The clamp collar at the top of a tripod's hub is a smooth aluminium ring, and wet or cold fingers slip on it. Design what the hand holds.

The collar is 30 mm in diameter and 26 mm long. From its upper end, the first 1.5 mm is bevelled and the rest is a plain cylinder. The hub below is 36 mm across, and the grip shouldn't stand out past it. Another collar comes down on the upper end when the column is lowered, so nothing may project there. At the lower end the hub's shoulder comes close as the collar tightens.

The user turns it half a turn each way, many times a day, outdoors in sun and cold. We need 50,000 a year.

Rubber gives the friction, and EPDM stands sun and cold. It is pressed as a sleeve and bonded to the collar, with 0.02 mm of radius left for the adhesive.

The sleeve is 1.7 mm thick, so it comes to 33.4 mm across and stays inside the hub's 36 mm. It starts where the collar's bevel ends and stops 2 mm short of the lower end, clear of both neighbours. The upper edge is rounded, and the last 3 mm at the lower end tapers down to 0.9 mm.

Fingers need edges that run across the direction of turning. There are 22 flutes along the axis, about 4.8 mm apart and 0.7 mm deep, which leave 1 mm of rubber beneath. Being straight, they let the mould open along the axis.

The model, in CadQuery:

```python
"""Collar grip 25."""

import cadquery as cq

TUBE_STEP = 3
BOND = 0.02
COLLAR_TOP, COLLAR_END = 16, -10
HUB_LOCK = 25


def make_collar_grip(d):
    """Straight and finely ribbed on the hub.

    z points down: the collar's upper end is at COLLAR_END, its lower end at COLLAR_TOP.
    """
    r, low = (d + TUBE_STEP) / 2 + 1 + BOND, COLLAR_END + 2
    grip = (
        cq.Workplane("XZ")
        .moveTo(r, low - 0.5)
        .lineTo(r + 1.7 - 0.8, low - 0.5)
        .tangentArcPoint((0.8, 0.8), relative=True)
        .lineTo(r + 1.7, COLLAR_TOP - 5)
        .lineTo(r + 0.9, COLLAR_TOP - 2)
        .lineTo(r, COLLAR_TOP - 2)
        .close()
        .revolve(360, (0, 0, 0), (0, 1, 0))
    )
    flutes, flute_r = 22, 1.3
    # straight flutes
    cutters = (
        cq.Workplane("XY", origin=(0, 0, -20))
        .polarArray(r + 1 + flute_r, 180 / flutes, 360, flutes)
        .circle(flute_r)
        .extrude(40)
    )
    return grip.cut(cutters)


result = make_collar_grip(HUB_LOCK)
```
